Please design the piece that closes the top front edge of a welded steel vehicle hull and carries the front of its deck.

Measure back from the outside of the nose, out from the middle, and down from the deck's underside. The nose is 3 mm steel. Its front is 302 wide and stops 30 below the deck. From there its two corner faces run back at 45° in plan, and their top edges climb to deck level 29 back. The deck's front edge is 31 back, and a 4 mm foam seal under it crosses at 57 back. On each side a level 3 mm ledge fills the corner behind the nose and carries the seal on to the hull's side. It is welded to this piece's edge, 173.5 out, from 29 to 72.5 back.

Two M4 deck screws come down 46 back, 107 either side. Four M5 screws of a basket post come down 44 and 84 back, 33 either side. Nobody can reach a nut from below. The basket holds 60 N of fruit, centred 34 ahead of the post. It's damp in there. We need 40 a year.

The gap to close runs from the nose's edge up to the deck, 30 high and 29 deep, so one 45° fold does it. I use 3 mm S235, like the nose it is welded to, laser-cut, folded once and powder coated.

The flat part is 68 deep, from 29 to 97 back. That puts the seal line and all six screws on one level face. It is 347 wide, and the sloping part narrows to 294 at its lower edge, so that it follows the nose's corner faces and leaves a gap for the weld.

Since no nut can be held from below, the threads have to be fixed to the sheet before the deck goes on. The four basket holes are 6.4 mm, for M5 clinch nuts. The two deck holes are 4.5 mm, with room under them for welded M4 nut plates. The fruit's moment about the post is only 60 N × 34 mm = 2 Nm, which four M5 screws spread over 40 by 66 mm carry easily.

The part in CadQuery (millimetres):

```python
"""Brow. x runs back, with the nose's outside at x = -462; y runs across from the middle; z runs up, with the deck's underside at z = 456."""

import math
import cadquery as cq

CLEAR = {2: 2.4, 3: 3.4, 4: 4.5, 5: 5.5, 6: 6.6, 8: 9.0, 10: 11.0}
CLINCH = {3: (4.2, 6.3, 1.5), 4: (5.4, 7.9, 2.0), 5: (6.4, 8.7, 2.0), 6: (8.7, 11.0, 4.0)}  # hole, body, height
DECK, DECK_T, SHEET, BEND = 460, 4, 3, 3
RIM = DECK - DECK_T
HALF = 268
NOSE = -462
CORNER = -345
BROW_TOP = -433
BROW_BACK = -365
DECK_BROW_SCREWS = [(-416, y) for y in (-107, 107)]
BASKET_POST_X = -398
BASKET_FOOT_SCREWS = [(x, y) for x in (-20, 20) for y in (-33, 33)]

NOSE_HALF = HALF - (CORNER - NOSE)
BROW_HALF = NOSE_HALF + BROW_TOP - NOSE - 6.5

run = BROW_TOP - NOSE - SHEET + SHEET / math.sqrt(2)
wide, narrow = BROW_HALF, NOSE_HALF - 3.8
slant = cq.Plane(origin=(BROW_TOP, 0, RIM), xDir=(-1, 0, -1), normal=(-1, 0, 1))

# The sheet, bent down by 45 degrees at the front
inside = BROW_TOP + SHEET * math.tan(math.radians(22.5))
skew = SHEET / math.sqrt(2)
part = (
    cq.Workplane("XZ")
    .polyline([
        (BROW_BACK, RIM),
        (BROW_TOP, RIM),
        (BROW_TOP - run, RIM - run),
        (BROW_TOP - run + skew, RIM - run - skew),
        (inside, RIM - SHEET),
        (BROW_BACK, RIM - SHEET),
    ])
    .close()
    .extrude(wide, both=True)
    .edges(cq.selectors.NearestToPointSelector((BROW_TOP, 0, RIM)))
    .fillet(BEND + SHEET)
    .edges(cq.selectors.NearestToPointSelector((inside, 0, RIM - SHEET)))
    .fillet(BEND)
)

# The slanted part narrows towards the nose
for s in (-1, 1):
    corner = (
        cq.Workplane(slant)
        .polyline([(3, s * wide), (run * math.sqrt(2), s * narrow), (run * math.sqrt(2), s * wide)])
        .close()
        .extrude(-SHEET)
    )
    part = part.cut(corner)

# Deck screws and clinch nuts for the basket's foot
top = cq.Workplane("XY", origin=(0, 0, RIM))
part = (
    part.copyWorkplane(top)
    .pushPoints(DECK_BROW_SCREWS)
    .hole(CLEAR[4], SHEET)
    .copyWorkplane(top)
    .pushPoints([(BASKET_POST_X + x, y) for x, y in BASKET_FOOT_SCREWS])
    .hole(CLINCH[5][0], SHEET)
)

result = part
```
